- Protects the optical encoder at the back of a servo motor from dust and knocks, and holds its cable against a 50 N pull.
- Datum: the bracket shoulder it sits on, 50 mm across. A 46 mm spigot rises 1.5 mm from it.
- Three M2.5 threads, mouths at 1.5 mm, lie on a 20.5 mm radius at 15, 135 and 255 degrees.
- Circuit board: 42 mm across, from 16 to 17.6 mm, with 6.6 mm round notches in line with those threads. Wires reach 25 mm.
- Cable: leaves radially at 90 degrees, 10.5 mm from the shoulder. Its rubber grommet is already on it, and grips a flat 2 mm wall, 22 to 24 mm from the axis, in a 10 mm slot. A 12 mm steel flange lies behind.
- Space: 43 mm long, 54 mm square.
- Quantity: 10,000 a year.

Since the grommet is already on the cable, the slot is open toward the motor and the cover slides over it. The wall round the slot is flat, so the grommet seals evenly and the steel flange can bear on it through the rubber.

Die-cast zinc gives a tough 2 mm wall and a mouth accurate enough to fit the spigot with about 0.1 mm of play a side, without machining. It is heavier than aluminium, which I accept for a small part. The end is 3 mm thick, and the whole cover is 29 mm long, which clears the wires by 1 mm.

The screws are long and their threads are out of sight. Ribs inside the wall therefore guide them through holes that narrow to 2.7 mm toward the bracket. These ribs pass through the board's notches. Dished seats, 3.5 mm deep, keep the screw heads below the end face, where knocks don't reach them.

The part in FreeCAD (millimetres):

```python
"""Encoder cover.

z runs rearward from the motor's mounting face, so the bracket shoulder, the brief's datum, lies at z = 96.5.
Angles count anticlockwise from +x, seen from the rear.
"""

import math
import FreeCAD as App
import Part
from FreeCAD import Vector

BODY_D = 51
REAR_Z = 66.5
COVER_Z = 96.5
MOTOR_L = 125.5
CAST_R = 0.8  # inside corners of the castings
RIB_R = 0.6  # roots of the ribs inside them
REAR_DRAFT = 0.9
ENCODER_Z = 98
COVER_DRAFT = 0.6
COVER_CORE_DRAFT = 1.1
COVER_WALL = 2
COVER_END = 3
COVER_PLAY = 0.08  # on the spigot
COVER_EDGE_R = 2.5
COVER_SCREW_R = 20.5
COVER_SCREW_ANGLES = (135, 255, 15)
COVER_SCREW_Z = 122
COVER_GUIDE = (2.7, 5.2, 106)  # hole and rib at their front end, and where that lies: holds the tip within 0.5 mm of its thread
COVER_GUIDE_DRAFT = 1.3
SCALLOP_R = 5.2
SCALLOP_AT = 22
SCALLOP_SLOPE = 38
SCALLOP_BLEND = 3
CABLE_Z = 107
GROMMET_PAD_W = 15
GROMMET_NECK_W = 10
GROMMET_HEIGHTS = (20.5, 22, 24, 26, 30)  # lip, inside and outside of the wall, pad, cone

ORIGIN = Vector(0, 0, 0)
AXIS = Vector(0, 0, 1)


def tan(degrees):
    return math.tan(math.radians(degrees))


def polar(radius, degrees):
    return (radius * math.cos(math.radians(degrees)), radius * math.sin(math.radians(degrees)))


def rear_radius(z):
    """The tapered outside of the rear bracket."""
    return BODY_D / 2 - (z - REAR_Z) * tan(REAR_DRAFT)


def cover_radius(z):
    return rear_radius(COVER_Z) - (z - COVER_Z) * tan(COVER_DRAFT)


COVER_SCREWS = [polar(COVER_SCREW_R, a) for a in COVER_SCREW_ANGLES]


def half_section(points, rounded, radius):
    """A face of (radius, z) corners, to be revolved about z; the corner counted by rounded gets the radius."""
    corners = [Vector(r, 0, z) for r, z in points]
    corner = corners[rounded]
    before = (corners[rounded - 1] - corner).normalize()
    after = (corners[rounded + 1] - corner).normalize()
    half = before.getAngle(after) / 2
    start = corner + before * (radius / math.tan(half))
    end = corner + after * (radius / math.tan(half))
    middle = corner + (before + after).normalize() * (radius / math.sin(half) - radius)
    arc = Part.Arc(start, middle, end).toShape()
    sides = Part.makePolygon([end] + corners[rounded + 1:] + corners[:rounded] + [start])
    return Part.Face(Part.Wire([arc] + sides.Edges))


def spoke(inner, outer, width, z):
    """The outline of a rib along x at the height z, whose round ends have their centres at these two radii."""
    r = width / 2
    return Part.Wire([
        Part.LineSegment(Vector(inner, -r, z), Vector(outer, -r, z)).toShape(),
        Part.Arc(Vector(outer, -r, z), Vector(outer + r, 0, z), Vector(outer, r, z)).toShape(),
        Part.LineSegment(Vector(outer, r, z), Vector(inner, r, z)).toShape(),
        Part.Arc(Vector(inner, r, z), Vector(inner - r, 0, z), Vector(inner, -r, z)).toShape(),
    ])


def rib_roots(edges, front, back, wall):
    """The edges along which ribs between these two heights meet a wall of about that radius."""
    return [edge for edge in edges if front - 0.1 < edge.CenterOfMass.z < back - 1 and abs(math.hypot(edge.CenterOfMass.x, edge.CenterOfMass.y) - wall) < 0.7]


def cover_form(depth):
    """The cover's outside (depth 0), its inside (depth 1), or a face between them."""
    draft, side, end = COVER_DRAFT + depth * (COVER_CORE_DRAFT - COVER_DRAFT), depth * COVER_WALL, depth * COVER_END
    mouth, top = cover_radius(COVER_Z) - depth * (COVER_WALL - COVER_PLAY), MOTOR_L - end
    section = half_section([(0, COVER_Z), (mouth, COVER_Z), (mouth - (top - COVER_Z) * tan(draft), top), (0, top)], 2, max(COVER_EDGE_R - side, CAST_R))
    # the seam lies where it gets cut away: inside at the cable's slot, outside at a scallop
    seam = 90 if depth else COVER_SCREW_ANGLES[2]
    form = section.revolve(ORIGIN, AXIS, 360).rotated(ORIGIN, AXIS, seam)
    dish = scallop(end).translated(Vector(SCALLOP_AT, 0, 0))
    for angle in COVER_SCREW_ANGLES:
        form = form.cut(dish.rotated(ORIGIN, AXIS, angle))
    return form


def scallop(more):
    """The dish that a screw's head lies in, grown by more."""
    radius, floor, rise = SCALLOP_R + more * tan(SCALLOP_SLOPE / 2), COVER_SCREW_Z - more, MOTOR_L + 0.5 - COVER_SCREW_Z
    section = half_section([(0, floor), (radius, floor), (radius + rise / tan(SCALLOP_SLOPE), floor + rise), (0, floor + rise)], 1, SCALLOP_BLEND + more)
    return section.revolve(ORIGIN, AXIS, 360)


def tongue(width, low, high, front=COVER_Z):
    """A prism that is round about the cable and runs forward to front, between two heights; its sides have draft."""
    reach = CABLE_Z - front
    side = polar(width / 2, 2)
    foot = side[0] + (reach + side[1]) * tan(2)
    right = Vector(side[0], low, CABLE_Z + side[1])
    left = Vector(-side[0], low, CABLE_Z + side[1])
    arc = Part.Arc(right, Vector(0, low, CABLE_Z + width / 2), left).toShape()
    sides = Part.makePolygon([left, Vector(-foot, low, front), Vector(foot, low, front), right])
    return Part.Face(Part.Wire([arc] + sides.Edges)).extrude(Vector(0, high - low, 0))


def cross_prism(points):
    """A prism across the grommet's pad, from (y, z) corners."""
    corners = [Vector(-GROMMET_PAD_W, y, z) for y, z in points]
    return Part.Face(Part.makePolygon(corners + corners[:1])).extrude(Vector(2 * GROMMET_PAD_W, 0, 0))


def wall_flat(height, slope):
    """All that lies above a flat which starts behind the bracket's spigot and leans by slope."""
    start, length = ENCODER_Z + 0.1, MOTOR_L - ENCODER_Z
    return cross_prism([(height, start), (BODY_D, start), (BODY_D, start + length), (height - length * tan(slope), start + length)])


def grommet_seat():
    """The slot in the cover's wall and the flat round it."""
    lip, _, outside, _, cone = GROMMET_HEIGHTS
    seat = tongue(GROMMET_PAD_W + 0.2, outside - 1, cone)
    seat = seat.cut(cross_prism([(0, COVER_Z), (outside - 0.2, COVER_Z), (outside - 0.2 + 20 * tan(COVER_CORE_DRAFT), COVER_Z + 20), (0, COVER_Z + 20)]))
    return seat.fuse(tongue(GROMMET_NECK_W, lip, outside + 0.5)).removeSplitter()


def cover_holes():
    """The screws' holes, which narrow toward the bracket."""
    hole, _, front = COVER_GUIDE
    length = COVER_SCREW_Z - front
    return [Part.makeCone(hole / 2, hole / 2 + length * tan(COVER_GUIDE_DRAFT), length, Vector(x, y, front)) for x, y in COVER_SCREWS]


room = cover_form(1)
room = room.cut(wall_flat(GROMMET_HEIGHTS[1] + 0.2, COVER_CORE_DRAFT))
rib_growth = 2 * (COVER_SCREW_Z - COVER_GUIDE[2]) * tan(COVER_GUIDE_DRAFT)
rib = Part.makeLoft([
    spoke(COVER_SCREW_R, BODY_D / 2, COVER_GUIDE[1], COVER_GUIDE[2]),
    spoke(COVER_SCREW_R, BODY_D / 2, COVER_GUIDE[1] + rib_growth, COVER_SCREW_Z),
], True, True)
for angle in COVER_SCREW_ANGLES:
    room = room.cut(rib.rotated(ORIGIN, AXIS, angle))
room = room.makeFillet(RIB_R, rib_roots(room.Edges, COVER_GUIDE[2], COVER_SCREW_Z - COVER_END, cover_radius(COVER_Z) - COVER_WALL))

cover = cover_form(0)
cover = cover.cut(room)
cover = cover.cut(grommet_seat())
for hole in cover_holes():
    cover = cover.cut(hole)

result = cover
Part.show(result)
```
